A bench router's bed has a lengthwise member down the middle, resting on a cross member at the front and another at the rear. Design the piece that joins them at each end. Heights are from the bench, widths from the machine's centre line. The cross member is 20 mm high with a T-slot along its outer face at 10 mm. The bed member on top is 40 mm wide, from 20 to 40 mm height, with M5 threads in its end at 10 mm either side and 30 mm height. The two end faces are flush. The bed surface is at 41 mm, and sheets slide over it, so stay below that. Keep off the bench too, which may be uneven. The joint carries no sheet weight; it keeps the frame square under 60 N of cutting force. We need 400 a year.

The faces are flush, so the joint is a flat plate: 6 mm 6061-T6, laser cut and then counterbored on the mill.

It runs from 2 mm above the bench to 40 mm, level with the top of the bed member and 1 mm below the sheets. Two M5 screws go into the member's end. Two more go to T-nuts in the cross member, 20 mm either side of the centre. That is twice the spread of the upper pair, so the plate has a broad hold on the slot, where friction alone stops it from slipping.

This makes the plate 62 mm wide, with 11 mm from the centres of the outer holes to the edge. Counterbores 3 mm deep sink the 2.75 mm button heads, so nothing catches a sleeve or a sheet at the front edge. The corners have a 2 mm radius.

The model, in build123d:

```python
"""Middle joining plate. Lies on its inner face; y is the height above the bench."""

from build123d import *

CLEARANCE = {3: 3.4, 4: 4.5, 5: 5.5}
COUNTERBORE = {4: 8, 5: 10}
BUTTON_BORE, BUTTON_SINK = 10.5, 3
GRID = 20
SLOT_Z = [GRID / 2 + k * GRID for k in range(4)]  # heights of the frame's slots and core holes
PLATE_T = 6
PLATE_CORNER = 2
JOIN_LOW, JOIN_HIGH = 2, 40
MIDDLE_JOIN_WIDTH = 62
JOIN_END_HOLES = [(s * GRID / 2, SLOT_Z[1]) for s in (-1, 1)]
MIDDLE_JOIN_NUT_HOLES = [(s * GRID, SLOT_Z[0]) for s in (-1, 1)]
DOWN = (Align.CENTER, Align.CENTER, Align.MAX)


def on(points, z):
    return [(x, y, z) for x, y in points]


def drilled(places, d, depth):
    with Locations(*places):
        Cylinder(d / 2, depth, align=DOWN, mode=Mode.SUBTRACT)


def counterbored(places, size, depth, sink, across=None):
    drilled(places, CLEARANCE[size], depth)
    drilled(places, across or COUNTERBORE[size], sink)


def outline(corners):
    """A face through corners (x, y) or (x, y, radius)."""
    with BuildSketch() as sketch:
        Polygon(*[c[:2] for c in corners], align=None)
        for x, y, radius in (c for c in corners if len(c) > 2):
            fillet(sketch.vertices().sort_by_distance((x, y, 0))[0], radius)
    return sketch.sketch


def oblong(x0, x1, y0, y1, radius=PLATE_CORNER):
    return [(x, y, radius) if radius else (x, y) for x, y in ((x0, y0), (x1, y0), (x1, y1), (x0, y1))]


MIDDLE_JOIN_OUTLINE = oblong(-MIDDLE_JOIN_WIDTH / 2, MIDDLE_JOIN_WIDTH / 2, JOIN_LOW, JOIN_HIGH)
corners = MIDDLE_JOIN_OUTLINE
screws = JOIN_END_HOLES + MIDDLE_JOIN_NUT_HOLES
plain = ()

with BuildPart() as plate:
    extrude(outline(corners), PLATE_T)
    counterbored(on(screws, PLATE_T), 5, PLATE_T, BUTTON_SINK, BUTTON_BORE)
    if plain:
        drilled(on(plain, PLATE_T), CLEARANCE[5], PLATE_T)

result = plate.part
```
